- The part of a gripper jaw that leaves the housing through a seal and carries the finger. It must let no coolant past.
- Datum: its own axis. The base jaw's end and the finger's face are 18 mm apart.
- Seal: X-ring 29.82 x 2.62 in a ⌀34.4 seat, 3 wide, that begins 3.5 mm from the finger's face when the jaw is fully in; a plate with a ⌀30.6 bore outside it; 10 mm travel.
- Base jaw: end face 21 wide, reaching ±11.5 along the gripper; key 19.96 across x 11.96, 2 high, corners chamfered 3.5; M6 thread on the axis for a 20 mm class 12.9 screw.
- Finger: four M5 screws, 14 across x 16 along, reaching 11.5 mm in; two ⌀7 x 3 sleeves round two opposite screws, half in each piece.
- 1,020 N outward on the finger, 39 mm off the axis.
- Wanted: 900 a year.

A ring seal wants a round, smooth, rustproof surface, so this is a 29.85 mm cylinder, turned from 303 bar and ground where the seal runs. It clears the outer plate by 0.37 mm and never touches it.

The inner end has a pocket of 20 x 12 mm for the key, 0.02 mm clear a side, and 2.2 mm deep so that the key doesn't bottom. A 15 mm wide band across the end is relieved by 0.3 mm. The jaws then meet only above and below the key, with the longest lever against the finger's 39.8 N m.

The M6 head's seat lies 6.5 mm below the finger's face. Coolant could follow that screw inward, so an O-ring seat in the pocket's floor seals against the key. The finger's hole pattern is tight on this diameter: the sleeve bores, 1.6 mm deep, leave 0.8 mm to the outside, and 0.3 mm at the chamfered edge. They end before the seal's track begins.

The model, in FreeCAD:

```python
"""Outer jaw."""

import FreeCAD as App
import Part
from FreeCAD import Vector

PITCH = {2.5: 0.45, 3: 0.5, 4: 0.7, 5: 0.8, 6: 1, 8: 1.25}
CLEARANCE = {2.5: 2.7, 3: 3.4, 4: 4.5, 5: 5.5, 6: 6.6, 8: 9}
GLAND = 1.15
GLAND_ROOM = 4
LEAD_IN = 0.4
JAW_END = 56
KEY = (20, 12)
KEY_H = 2
KEY_GAP = 0.2
KEY_FILLET = 3.2
RELIEF_W, RELIEF = 15, 0.3
JAW_RING = 7
RAM_D, RAM_EDGE = 29.85, 0.5
RAM_SINK, RAM_SINK_D = 6.5, 10.5  # for the central screw
FINGER_IN = 74
FINGER_SCREWS = (14, 16)
FINGER_THREAD = 13
SLEEVE_D = 7
SLEEVE_SEAT = 1.6
RAM_L = FINGER_IN - JAW_END


def corners(x, y):
    return [(x, y), (-x, y), (-x, -y), (x, -y)]


FINGER_HOLES = corners(FINGER_SCREWS[0] / 2, FINGER_SCREWS[1] / 2)
SLEEVE_HOLES = FINGER_HOLES[::2]


def core_depth(d, thread):
    return round(thread + 2 * PITCH[d], 1)


def hole(shape, places, d, depth, top=0):
    return shape.cut([Part.makeCylinder(d / 2, depth, Vector(x, y, top - depth)) for x, y in places])


def tapped(shape, places, d, thread):
    shape = hole(shape, places, d, thread)
    return hole(shape, places, d - PITCH[d], core_depth(d, thread))


def key_pocket():
    pocket = Part.makeBox(KEY[0], KEY[1], KEY_H + KEY_GAP, Vector(-KEY[0] / 2, -KEY[1] / 2, -RAM_L))
    return pocket.makeFillet(KEY_FILLET, [e for e in pocket.Edges if e.BoundBox.ZLength > 1])


jaw = Part.makeCylinder(RAM_D / 2, RAM_L, Vector(0, 0, -RAM_L))
jaw = jaw.makeChamfer(RAM_EDGE, [e for e in jaw.Edges if isinstance(e.Curve, Part.Circle)])
jaw = hole(jaw, [(0, 0)], CLEARANCE[6], RAM_L)
jaw = hole(jaw, [(0, 0)], RAM_SINK_D, RAM_SINK)
jaw = tapped(jaw, FINGER_HOLES, 5, FINGER_THREAD)
jaw = hole(jaw, SLEEVE_HOLES, SLEEVE_D, SLEEVE_SEAT)
jaw = jaw.cut(Part.makeBox(RAM_D + 1, RELIEF_W, RELIEF, Vector(-(RAM_D + 1) / 2, -RELIEF_W / 2, -RAM_L)))
jaw = jaw.cut(key_pocket())
mouth = [e for e in jaw.Edges if abs(e.CenterOfMass.z - (RELIEF - RAM_L)) < 0.01]
jaw = jaw.makeChamfer(LEAD_IN, [
    e for e in mouth
    if abs(e.CenterOfMass.x) <= KEY[0] / 2 + 0.01 and abs(e.CenterOfMass.y) <= KEY[1] / 2 + 0.01
])
jaw = hole(jaw, [(0, 0)], JAW_RING + GLAND_ROOM, GLAND, top=KEY_H - RAM_L + GLAND)

result = jaw
Part.show(result)
```
